Customers bolt their grippers to this piece, and change them often. Its outer face follows ISO 9409-1-50-4-M6: four M6 threads and a 6 mm dowel hole on a 50 circle, a 31.5 H7 pilot recess and a 63 h8 rim. A gripper's pilot may enter 6 mm. Behind it is a reducer output with a 12 mm pilot, 3 mm high, and six M5 threads on a 22 circle, whose screws can be tightened to 10 kN. The reducer's fixed case is 88 mm across, lies 1 mm behind the output face, and has screw recesses that shouldn't collect dirt. The tool face may stand up to 20 mm from the output face. The load is 10 kg with its centre 60 mm out; peak torque is 44 N·m. We sell 400 robots a year.

Threads that are used at every gripper change call for steel, and the piece is round, so it is turned from C45 and then drilled, tapped and reamed.

It is 15 mm thick. The back 9 mm is 88 mm across and shields the reducer's screw recesses, running 1 mm clear of the case. The front 6 mm is the 63 mm rim.

The 31.5 mm recess is 11 mm deep. The six M5 heads lie in it on a 4 mm web and take 5 mm, which leaves the 6 mm a gripper's pilot needs. Friction under them carries 6 × 10 kN × 0.15 × 11 mm = 99 N·m against the 44 N·m peak.

The M6 threads are 10 mm deep, 1.7 times their diameter, in blind holes of 12 mm. Right through, they would end over the edge of the reducer's output, which is 50 mm across, and a screw that enters more than 15 mm would strike it before it clamps the gripper. In a blind hole, a screw that is too long stops in the flange and spares the reducer. It still leaves the gripper loose, so the writer of the robot's manual is asked to limit the entry to 10 mm. The dowel hole is 8 mm deep, midway between two of them. An 8 mm slot at the back edge takes a key for setting the axis to zero. The reducer's case, as wide as this piece, lies between it and the slot in the wrist, so the key's designer is asked for a notch in it, 11 mm long and 4 mm deep, to step over the case.

The model, in CadQuery:

```python
"""Tool flange."""

import cadquery as cq

WRIST_L = 150
PITCH = {3: 0.5, 4: 0.7, 5: 0.8, 6: 1, 8: 1.25, 10: 1.5, 12: 1.75, 16: 2, 20: 2.5}
CLEAR = {3: 3.4, 4: 4.5, 5: 5.5, 6: 6.6, 8: 9, 10: 11, 12: 13.5}
LEAD = 0.5
ZERO_KEY = 8  # each axis has a milled slot in both its links; it stands at zero when a key of this width enters the two
J6_FLANGE_D = 88
J6_OUTPUT_X = 135
TOOL_BOLT_SIZE, TOOL_BOLT_GRIP = 5, 4

TOOL_T, TOOL_RIM_H = WRIST_L - J6_OUTPUT_X, 6

# rim, raised boss, recess for the bolt heads and centre bore
piece = (
    cq.Workplane("XY")
    .circle(J6_FLANGE_D / 2)
    .extrude(TOOL_T - TOOL_RIM_H)
    .faces(">Z").edges().chamfer(1)
    .faces(">Z").workplane()
    .circle(31.48)
    .extrude(TOOL_RIM_H)
    .faces(">Z").workplane()
    .hole(2 * 15.75, TOOL_T - TOOL_BOLT_GRIP)
    .faces(">Z").workplane()
    .hole(2 * 6)
    .faces("<Z or >Z").edges().chamfer(LEAD)
)

# holes
piece = piece.faces(">Z").workplane().polarArray(22 / 2, 0, 360, 6).hole(CLEAR[TOOL_BOLT_SIZE])

# threads
piece = (
    piece.faces(">Z").workplane()
    .polarArray(50 / 2, 45, 360, 4)
    .hole(6, 10)  # blind: no gripper screw reaches the reducer
    .faces(">Z").workplane()
    .polarArray(50 / 2, 45, 360, 4)
    .hole(6 - PITCH[6], 10 + 2 * PITCH[6])
)

# dowel
piece = piece.faces(">Z").workplane().pushPoints([(0, -50 / 2)]).hole(6, 8)

zero_slot = (
    cq.Workplane("XY")
    .center(J6_FLANGE_D / 2 + 1, 0)
    .slot2D(10 + ZERO_KEY, ZERO_KEY)
    .extrude(6)
)

result = piece.cut(zero_slot)
```
